The movable rear edge of a drone's left wing panel is 461 mm long and turns 22° up and 28° down. From its inboard end, three pinned hinges sit at 41, 231 and 421 mm; each is a 3 mm peg reaching 20 mm behind the hinge line. The wing is about 16 mm thick at that line, with its flat underside 9 mm below it, and tapers to a 3.2 mm edge 55 mm behind. The wing's fixed face stands 1 mm ahead of the line. A servo turns a plate glued to the inboard end with up to 0.5 N m. From the plate a 5 mm square carbon spar runs 396 mm outboard, centred 28 mm behind the hinge line and level with the underside. Two hundred a year are wanted, for outdoor use.

A light surface that continues the wing's section is best moulded in foam, like the wing itself. Foam is soft in torsion and the servo drives only one end, so a groove 5 mm deep in the underside takes the carbon spar. About 4 mm of foam stays above it.

The nose starts 1 mm behind the hinge line, with a 4 mm flat and a 27° bevel above and below. At 28° of travel the bevel comes nearly parallel to the fixed face and about 0.8 mm still separates them.

The hinge holes are 3 mm in diameter, reach 21 mm behind the hinge line and slope down 6° towards the rear. The section's middle falls that way: level holes would leave less than 1 mm of foam above their ends, while sloped ones leave more than 2.5 mm. They are drilled in a jig after moulding, so that all three pins share one axis.

The model, in build123d:

```python
"""Left aileron, drawn in its place on the wing.

x runs outboard from the drone's middle, y aft, and z up from the wing's flat underside.
The inboard end lies at x = 359, the hinge line at y = 145, z = 9.
"""

import math
from functools import cache
from build123d import *

CUT, KEEP = Mode.SUBTRACT, Mode.INTERSECT
FAR = 1200
HALF_SPAN, JOINT_X, TIP_X = 1050, 330, 990
LEADING_Y = -75
TIP_LEADING_Y = -20
TRAILING_Y = 200
INCIDENCE = 0.055  # rise of the chord line towards the nose
EDGE = 3.2  # blunt trailing edges
WING_TOP = [(0, 5.5), (1.25, 7.4), (2.5, 8.2), (5, 9.3), (10, 10.7), (20, 12.1), (30, 12.5), (40, 12.2),
            (50, 11.3), (60, 9.9), (70, 8.1), (80, 6), (90, 3.6)]
WING_CHIN = [(0, 5.5), (1.25, 3.5), (2.5, 2.7), (5, 1.6), (10, 0.4), (16, 0)]
TIP_FRONT, TIP_REAR, TIP_THINNING = 80, 45, 0.6
SERVO_BOX_W = 24
AILERON_Y = 145
AILERON_Z = 9
AILERON_END = 820
AILERON_HINGES, AILERON_HINGE_SLOPE = (400, 590, 780), 6  # the hinges slope with the middle of the section
AILERON_SPAR = 5
AILERON_SPAR_L = 400
AILERON_SPAR_Y = 173
DRIVE_PLATE_T = 4
HINGE_GAP, HINGE_D, HINGE_L, DRILL_POINT, NOSE_BEVEL = 1, 3, 20, 0.9, 27
DRIVE_PLATE_X = SERVO_BOX_W + HINGE_GAP + DRIVE_PLATE_T / 2
SURFACE_X = DRIVE_PLATE_X + DRIVE_PLATE_T / 2
AILERON_SPAR_X = JOINT_X + SURFACE_X - DRIVE_PLATE_T


def brick(x0, x1, y0, y1, z0, z1):
    return Solid.make_box(x1 - x0, y1 - y0, z1 - z0, Plane((x0, y0, z0)))


def prism(points, start, end, corner=0, draft=0, plane=Plane.YZ):
    """An outline, by default in (y, z), drawn out square to its plane."""
    with BuildPart() as part:
        with BuildSketch(plane.offset(start)) as outline:
            Polygon(*points, align=None)
            if corner:
                fillet(outline.vertices(), corner)
        extrude(amount=end - start, dir=plane.z_dir, taper=draft)
    return part.solid()


def wing_section(x, front, rear=TRAILING_Y, fullness=1):
    """The airfoil at x; towards the tip it thins about the plane of the chord."""
    chord = rear - front

    def point(along, high):
        y = front + chord * along / 100
        return Vector(x, y, INCIDENCE * (TRAILING_Y - y) + fullness * chord * (high - INCIDENCE * (100 - along)) / 100)

    blunt = 100 * EDGE / chord / fullness
    top = [*(point(along, max(high, 1.15 * blunt) if along > 50 else high) for along, high in WING_TOP), point(100, blunt)]
    chin, heel = [point(*p) for p in WING_CHIN], point(100, 0)
    stations = [-math.sqrt(along) for along, _ in WING_CHIN[:0:-1]] + [math.sqrt(along) for along, _ in WING_TOP] + [10]
    return Wire([Edge.make_spline(chin[:0:-1] + top, parameters=stations), Edge.make_line(top[-1], heel), Edge.make_line(heel, chin[-1])])


def tip_steps():
    """Shares of a rounded tip's span and of its setback."""
    return [(math.sin(math.radians(a)) / math.sin(math.radians(80)), 1 - math.cos(math.radians(a))) for a in range(0, 81, 16)]


@cache
def panel_skin():
    tip = [wing_section(TIP_X + (HALF_SPAN - TIP_X) * out, TIP_LEADING_Y + TIP_FRONT * back, TRAILING_Y - TIP_REAR * back, 1 - TIP_THINNING * back)
           for out, back in tip_steps()]
    return Solid.make_loft([wing_section(JOINT_X, LEADING_Y), tip[0]], ruled=True).fuse(Solid.make_loft(tip))


def control_surface(skin, x0, x1, y, z):
    """The skin behind a hinge line, its nose bevelled on both sides."""
    nose, back = y + HINGE_GAP, 20 * math.tan(math.radians(NOSE_BEVEL))
    with BuildPart() as part:
        add(skin)
        add(prism([(nose, z + 2), (nose, z - 2), (nose + back, z - 22), (FAR, z - 22), (FAR, z + 22), (nose + back, z + 22)], x0, x1), mode=KEEP)
    return part.part


def hinge_holes(stations, y, z, slope=0):
    depth, radius = HINGE_L + HINGE_GAP, HINGE_D / 2
    with BuildPart() as hole:
        with BuildSketch():
            Polygon((0, -depth - DRILL_POINT), (radius, -depth), (radius, depth), (0, depth + DRILL_POINT), align=None)
        revolve(axis=Axis.Y)
    return [Pos(x, y, z) * Rot(-slope, 0, 0) * hole.solid() for x in stations]


def aileron_blank():
    return control_surface(panel_skin(), JOINT_X + SURFACE_X, AILERON_END, AILERON_Y, AILERON_Z)


def aileron_groove():
    """For the square spar that carries the drive plate's torque along the aileron."""
    half = AILERON_SPAR / 2
    return brick(AILERON_SPAR_X, AILERON_SPAR_X + AILERON_SPAR_L, AILERON_SPAR_Y - half, AILERON_SPAR_Y + half, -1, AILERON_SPAR)


with BuildPart() as part:
    add(aileron_blank())
    add(aileron_groove(), mode=CUT)
    add(hinge_holes(AILERON_HINGES, AILERON_Y, AILERON_Z, AILERON_HINGE_SLOPE), mode=CUT)

result = part.part
```
